- Rigid body of a robot vacuum's drive wheel, between a brass hub insert and a soft tyre.
- z = 0 is the gearbox's back face, with the wheel outboard of it.
- Insert: 7.7 mm across, z = 11.2 to 17.6 mm, with a round groove 0.4 mm deep at z = 15.4.
- Tyre: moulded on afterwards; 70 mm over the tread, 15.2 mm wide. It needs at least 1 mm of rubber under a 65.6 mm tread floor.
- The gearbox reaches into the wheel: a skirt of radius 27.4 mm to z = 3.8, a well of radius 25.1 to z = 6.5, and bosses within radius 19.3 to z = 10.0.
- Running gaps: at least 0.5 mm, beyond an endways float of 0.2 mm.
- Hair must be kept out of the axle.
- Loads at the tread: 16 N radial, 16 N sideways; torque 0.75 N m.
- 300,000 wheels a year.

The gearbox fills the inner side, so the wheel is a cup: a rim, with its web at the outer face. ABS is stiff, moulds cleanly round the insert and makes a good base for the tyre.

The rim runs from z = 1.4 to 17.4 mm. Its bore radius of 28.2 mm passes over the gearbox's skirt by 2.4 mm with at least 0.8 mm of gap, a labyrinth against hair. The rim wall is about 2.4 mm.

The web is 1.8 mm thick. Ten ribs, 1.2 mm thick, tie hub to rim against the skid's 16 × 35 = 560 N mm. They stop at z = 12.4, which is 2.4 mm clear of the bosses. The 11.6 mm hub leaves about 1.9 mm of plastic round the insert.

A straight knurl on the insert keys the wheel against turning; the round groove holds it endways only. On plain brass, moulding shrinkage of 0.5% grips with about 4 MPa, which at a friction of 0.25 over 140 mm² and a radius of 3.85 mm holds about 0.54 N m when new, and less as the ABS creeps, against the 0.75 N m needed. The insert in the brief has no knurl yet, and the wheel can slip on it. Before any wheel is moulded, the insert's designer must therefore add one inboard of the groove, from z = 12.2 to 14.7 mm: 30 flutes of 90°, 0.3 mm deep, 7.7 mm over the crests. The ABS fills them. At a radius of 3.7 mm, 0.75 N m is about 200 N, which puts 9 MPa on the 22.5 mm² of their flanks, where ABS yields at about 40 MPa. The insert's inboard end stays plain, so that the mould can seal on it.

Outside, a ring 2 mm wide keeps the tyre from sliding off sideways, and ten cross keys on each side of it carry the torque. The ring reaches a radius of 31.5 mm, which leaves 1.3 mm of rubber over it.

The model, in CadQuery:

```python
"""Wheel. The gearbox's back face, the brief's z = 0, lies at z = 20 here; +Z runs outboard."""

from math import radians, tan
import cadquery as cq

DRAFT = 0.6
WALL = 1.5
SEAM = 18.5
FLOOR = SEAM + WALL
RIB = 1.1
RIM_R = 30.6
RIM_BORE_R = 28.2
WHEEL_GAP = 1.4  # from the back of the gearbox to rim and tyre; the axle's float takes 0.2 of it
TYRE_FROM = FLOOR + WHEEL_GAP
TYRE_WIDTH = 16
RIM_SEAM = 0.4
TYRE_MID, WHEEL_FACE = TYRE_FROM + TYRE_WIDTH / 2, TYRE_FROM + TYRE_WIDTH
KEY_HEIGHT, KEY_WIDTH, WEB, WHEEL_RIBS, WHEEL_HUB_D = 0.9, 2, 1.8, 10, 11.6
INSERT_D = 7.7
INSERT_LENGTH = 6.4
INSERT_EDGE = 0.2
INSERT_TO = WHEEL_FACE + INSERT_EDGE
INSERT_FROM = INSERT_TO - INSERT_LENGTH
INSERT_GROOVE = (0.5, 0.4, INSERT_TO - 2.2)  # radius, depth and level of the round groove that anchors it
INSERT_KNURL = (30, 0.3, INSERT_FROM + 1, INSERT_FROM + 3.5)  # flutes, depth and levels of the straight knurl that keys the wheel to it


def turned(profile):
    """A round body from its (radius, level) corners."""
    return cq.Workplane("XZ").polyline(profile).close().revolve(360, (0, 0, 0), (0, 1, 0))


def post(d, z0, z1, draft=0.0):
    r1 = d / 2 - abs(z1 - z0) * tan(radians(draft))
    return turned([(0, z0), (d / 2, z0), (r1, z1), (0, z1)])


def spokes(x0, x1, width, level):
    """The plans of bars from radius x0 to x1, one for each wheel rib."""
    return (
        cq.Workplane("XY", origin=(0, 0, level))
        .polarArray((x0 + x1) / 2, 0, 360, WHEEL_RIBS)
        .rect(x1 - x0, width)
    )


def rim_envelope():
    """The wheel's outside, on which the tyre is moulded: a ring and cross keys hold it."""
    low, high, half = RIM_R - 0.1, RIM_R + KEY_HEIGHT, KEY_WIDTH / 2
    rim = turned([(0, TYRE_FROM), (low, TYRE_FROM), (RIM_R, TYRE_MID - half), (high, TYRE_MID - half), (high, TYRE_MID + half), (RIM_R, TYRE_MID + half), (low, WHEEL_FACE), (0, WHEEL_FACE)])
    for end in (TYRE_FROM + 3, WHEEL_FACE - 3):
        rim = rim.union(spokes(RIM_R - 1, high - 0.1, KEY_WIDTH, TYRE_MID).extrude(end - TYRE_MID, taper=1))
    return rim


def rim_seam(level, way):
    return turned([(RIM_R - 0.1 - RIM_SEAM, level), (RIM_R, level + way * (RIM_SEAM + 0.1)), (RIM_R, level)])


def insert_outside():
    r, edge, (groove, depth, level) = INSERT_D / 2, INSERT_EDGE, INSERT_GROOVE
    flutes, sunk, low, high = INSERT_KNURL
    body = turned([(0, INSERT_FROM), (r - edge, INSERT_FROM), (r, INSERT_FROM + edge), (r, INSERT_TO - edge), (r - edge, INSERT_TO), (0, INSERT_TO)])
    ring = cq.Workplane("XZ").moveTo(r - depth + groove, level).circle(groove).revolve(360, (0, 0, 0), (0, 1, 0))
    flute = (
        cq.Workplane("XY", origin=(0, 0, low))
        .polyline([(r - sunk, 0), (r + 0.05, -sunk - 0.05), (r + 0.05, sunk + 0.05)])
        .close()
        .extrude(high - low)
        .val()
    )
    knurl = cq.Workplane("XY").polarArray(0, 0, 360, flutes).eachpoint(lambda loc: flute.moved(loc))
    return body.cut(ring).cut(cq.Workplane(obj=cq.Compound.makeCompound(knurl.vals())))


def make_wheel():
    web_from = WHEEL_FACE - WEB
    ribs = spokes(WHEEL_HUB_D / 2 - 1, RIM_BORE_R + 0.5, RIB + 0.1, web_from).extrude(INSERT_FROM + 1.2 - web_from, taper=1)
    wheel = (
        rim_envelope()
        .cut(post(2 * RIM_BORE_R, TYRE_FROM, web_from, DRAFT))
        .union(post(WHEEL_HUB_D, web_from, INSERT_FROM + 0.4, 1))
        .union(ribs)
        .cut(insert_outside())
    )
    # a fine seam sets the rim off from the tyre on each side
    for level, way in ((WHEEL_FACE, -1), (TYRE_FROM, 1)):
        wheel = wheel.cut(rim_seam(level, way))
    return wheel


result = make_wheel()
```
